Needed: 3,000 a year of a five-inch propeller that turns anticlockwise seen from above, for a light long-range quadcopter. It sits on a flat motor face 10 mm across, round a 1.5 mm pilot that stands 3.7 mm high, under two M2 screws 5 mm apart; the motor's threads are 2.6 mm deep. It should lift 7 N at 22,000 rpm for no more than 0.07 N·m, and may reach 26,000 rpm in fast flight. The next motor's axis is 136 mm away with an equal propeller on it, and the arm lies 12.7 mm below the seat. Pilots break propellers often, so it must be cheap to replace and well balanced.

Three blades sweep 130.4 mm, which leaves 5.6 mm to the neighbour's tips. The twist gives a pitch of 63 to 75 mm over the working part: 20 degrees at a radius of 28 mm, 13 degrees at 52 mm. Thickness falls from 2 mm near the hub to 0.45 mm at the tip, as the bending load does. At 26,000 rpm the tip moves at 177 m/s, well below the speed of sound.

It is injection moulded in PA6, which flows into trailing edges only 0.3 mm thick. Thrust and torque still need a test.

The hub is 10 mm across and 5 mm high, with 1 degree of draft each way from mid-height. Two cored pockets thin its thick middle. The sprue enters from below in a recess 0.4 mm deep and is drilled off there, so no stub can tilt the hub on its seat; a twin recess opposite keeps the balance.

The part in build123d (millimetres):

```python
"""Propeller CCW."""

import functools
import math
from build123d import *

LOW = (Align.CENTER, Align.CENTER, Align.MIN)
M2 = 2
DRAFT = 1
LEAD_IN = 0.3
PILOT_D = 1.5
PROP_SCREWS = 5
HUB_D, HUB_H, HUB_SCREW_ANGLE, BLADES = 10, 5, -42, 3
HUB_POCKET, HUB_POCKET_AT = (2, 3.6), 2.9
GATE_AT, GATE_ANGLE, GATE_RECESS, GATE_DRILL = 3.8, HUB_SCREW_ANGLE + 45, (2.4, 0.4), 2.1  # the sprue is drilled off inside its recess, above the plane of the seat
BLADE_ROWS = [(3.4, 2.4, 3.9, -3, 1.9, 2.8, 0.1), (10, 3.8, 5.3, -5.4, 1.1, 2, 0.4), (18, 4.3, 6.2, -7.8, 0.8, 1.6, 0.6),
              (28, 4, 6, -8.6, 1.5, 1.35, 0.6), (40, 2.6, 5.4, -7.5, 2.4, 1.1, 0.5), (52, -0.1, 4.5, -7.7, 2.8, 0.85, 0.3),
              (60, -3.6, 3.9, -8.8, 2.9, 0.65, 0.2), (64.5, -7.4, 3.4, -9.6, 3, 0.45, 0.05)]
TRAILING_EDGE = 0.3


def rounded(corners):
    """A polygon with a radius of its own at each corner."""
    points, bends = [Vector(c[:2]) for c in corners], []
    for k, (corner, (_, _, radius)) in enumerate(zip(points, corners)):
        back, on = (points[k - 1] - corner).normalized(), (points[(k + 1) % len(points)] - corner).normalized()
        half = math.radians(back.get_angle(on)) / 2
        leg, crest = radius / math.tan(half), radius / math.sin(half) - radius
        bends.append((corner + back * leg, corner + (back + on).normalized() * crest, corner + on * leg))
    with BuildSketch() as sketch:
        with BuildLine():
            for before, bend, (_, _, radius) in zip([bends[-1], *bends], bends, corners):
                Line(before[2], bend[0])
                if radius:
                    ThreePointArc(*bend)
        make_face()
    return sketch.sketch


def camber_point(row, t):
    """t runs from 0 at the leading edge to 1 at the trailing edge."""
    x, y0, z0, y1, z1, _, camber = row
    return Vector(x, y0 + (y1 - y0) * t, z0 + (z1 - z0) * t + 4 * camber * t * (1 - t))


def aerofoil(row):
    """From the trailing edge along the face, round the nose and along the back; thickest at a third of the chord."""
    steps = [k / 6 for k in range(-6, 7)]
    belly = 2.6 * row[5] - 1.5 * TRAILING_EDGE
    points = [camber_point(row, u * u) + Vector(0, 0, u * (TRAILING_EDGE + belly * (1 - u * u)) / 2) for u in steps]
    return Wire([Edge.make_spline(points, parameters=steps), Edge.make_line(points[-1], points[0])])


@functools.cache
def blade():
    return Solid.make_loft([aerofoil(row) for row in BLADE_ROWS])


def hub_pockets():
    """Two cored pockets, the gate's recess, and its twin for balance."""
    with BuildPart() as pockets:
        with PolarLocations(HUB_POCKET_AT, 2, start_angle=HUB_SCREW_ANGLE + 90):
            Cone(HUB_POCKET[0] / 2, HUB_POCKET[0] / 2 - 0.1, HUB_POCKET[1], align=LOW)
        with BuildSketch(), PolarLocations(GATE_AT + GATE_RECESS[0] / 2, 2, start_angle=GATE_ANGLE):
            SlotCenterToCenter(GATE_RECESS[0], GATE_RECESS[0])
        extrude(amount=GATE_RECESS[1])
        with Locations((0, 0, GATE_RECESS[1])), PolarLocations(GATE_AT, 2, start_angle=GATE_ANGLE):
            Cone(GATE_DRILL / 2, 0, 0.3 * GATE_DRILL, align=LOW)
    return pockets.part


side = HUB_D / 2 - HUB_H / 2 * math.tan(math.radians(DRAFT))
with BuildPart() as propeller:
    revolve(Plane.XZ * rounded([(0, 0, 0), (side, 0, 0), (HUB_D / 2, HUB_H / 2, 0), (side, HUB_H, LEAD_IN), (0, HUB_H, 0)]), Axis.Z)
    with PolarLocations(0, BLADES):
        add(blade())
    add(hub_pockets(), mode=Mode.SUBTRACT)
    Hole((PILOT_D + 0.1) / 2)
    with PolarLocations(PROP_SCREWS / 2, 2, start_angle=HUB_SCREW_ANGLE):
        Hole((M2 + 0.1) / 2)

result = propeller.part
```
